At the open end of a bottle conveyor, fingers can get down beside the belt to the end roller. Please close that slot, on both sides of the belt.

Measure from the inner face of the conveyor's 3 mm stainless side plate, and from the roller's axis. The roller's end is 20 mm from the plate and the belt's edge 28 mm. The belt's underside is 26 mm below the axis at the roller, and rises to about 17 mm below it 220 mm further in, at the far edge of a cross bar. The belt reaches 26 mm beyond the axis at the outer end, and tensioning moves the roller up to 12 mm further out. The side plate ends 50 mm beyond the axis; its top flange points outward, 26 mm above the axis. From above, the belt's bed covers the slot up to 30 mm short of the axis, and on one side an entry plate on the flange covers the rest. A lug for the tensioning screw stands on the plate, down to 15 mm below the axis. The screw lies at axis height, 10 mm from the plate, and a long key must reach it from the inner end. A hand may push with 100 N. Dry hall, wiped down. 24 a year.

The guard has to pass under the tensioning lug and also under the belt, and these lie at different heights. A Z-shaped strip does both: 1.5 mm stainless 304, laser cut, folded twice to a 2 mm inside radius and stitch welded to the side plate.

The upper leg lies 16 mm below the roller's axis, just under the lug, and leaves about 15 mm below the screw's axis for the key. At 17 mm from the plate the strip turns down past the roller's end. The lower leg lies 31 mm below the axis and reaches out to 45 mm, so it laps 17 mm under the belt with about 4 mm of air at the roller.

It is 270 mm long, from the far edge of the cross bar to 50 mm beyond the axis, flush with the side plate's end. Once the roller is tensioned right out, the belt's outermost point lies 38 mm beyond the axis, and a strip of 250 mm would fall 8 mm short of it. A 100 N push on the lip gives 100 × 45 / 101 mm³ = 44 MPa at the side plate, or about twice that with half the length welded. The section is the same all along, so one piece turned round fits the other side.

The strip shuts the slot only from below. Past it, fingers still reach the turning roller from the open end on both sides, and from above on the side without the entry plate. Three more pieces of 1.5 mm stainless close these ways. The side plates hold them, so their designer is asked for all three, with the slots and holes for their screws; until they are on, the slot isn't shut and the belt must not run. On each side, an end cap 26 mm wide closes the slot 36 mm beyond the axis, from the strip, whose step it follows, up to 25 mm above the axis. Its free edge is folded back toward the roller and cut to a 30 mm radius about the axis, 4 mm clear of the belt, so that no finger gets round it. The cap is screwed on from outside, since the roller leaves only 20 mm for a key inside. Slots in the side plate let it move 12 mm, and it must be moved out with the roller at each tensioning, still over the strip; a flat plate welded at the side plate's end would leave 22 mm to the belt. On the side without the entry plate, a cover is screwed to the top flange; it reaches 26 mm in from the side plate's inner face, and runs from 40 mm inside the axis to the side plate's end.

The model, in build123d, is of the strip alone:

```python
"""Tail guard. It shuts the slot beside the belt and the tail roller's end from below; a long key reaches the tensioning screw over it.

x runs from the side plate's inner face and z up from the roller's axis; y = 0 is the guard's middle, 85 mm inside that axis.
"""

import math
from build123d import *

X, Y, Z = Vector(1, 0, 0), Vector(0, 1, 0), Vector(0, 0, 1)
SIDES = (1, -1)
SKIN = 1.5
TAIL_GUARD, TAIL_GUARD_LINE = 270, [(0, -16), (17, -16), (17, -31), (45, -31)]  # from the web and the tail roller's axis


def span(size):
    return size if isinstance(size, tuple) else (-size / 2, size / 2)


def prism(sketch, axis, size, mode=Mode.ADD):
    """Extrudes a sketch drawn in (y, z), (x, z) or (x, y) along X, Y or Z."""
    start, end = span(size)
    plane = Plane.YZ if axis == X else Plane.XZ if axis == Y else Plane.XY
    extrude(Pos(axis * start) * plane.location * sketch, end - start, dir=axis, mode=mode)


def outline(points, radius=0):
    with BuildSketch() as sketch:
        with BuildLine():
            Polyline(*points, close=True)
        make_face()
        if radius:
            fillet(sketch.vertices(), radius)
    return sketch.sketch


def bend_radius(thickness):
    return math.ceil(1.3 * thickness)


def folded(line, thickness, radius=0):
    """The section of a sheet whose middle follows a line of points."""
    points = [Vector(p) for p in line]
    normals = [Z.cross(b - a).normalized() for a, b in zip(points, points[1:])]
    pairs = list(zip([normals[0], *normals], [*normals, normals[-1]]))
    faces = {s: [p + (m + n) * (s * thickness / 2 / (1 + m.dot(n))) for p, (m, n) in zip(points, pairs)] for s in SIDES}
    with BuildSketch() as sketch:
        add(outline(faces[1] + faces[-1][::-1]))
        for s in SIDES:
            for p, (m, n) in list(zip(faces[s], pairs))[1:-1]:
                inside = m.cross(n).Z * s > 0
                fillet(sketch.vertices().sort_by_distance(p)[0], (radius or bend_radius(thickness)) + (0 if inside else thickness))
    return sketch.sketch


with BuildPart() as piece:
    prism(folded(TAIL_GUARD_LINE, SKIN), Y, TAIL_GUARD)

result = piece.part
```
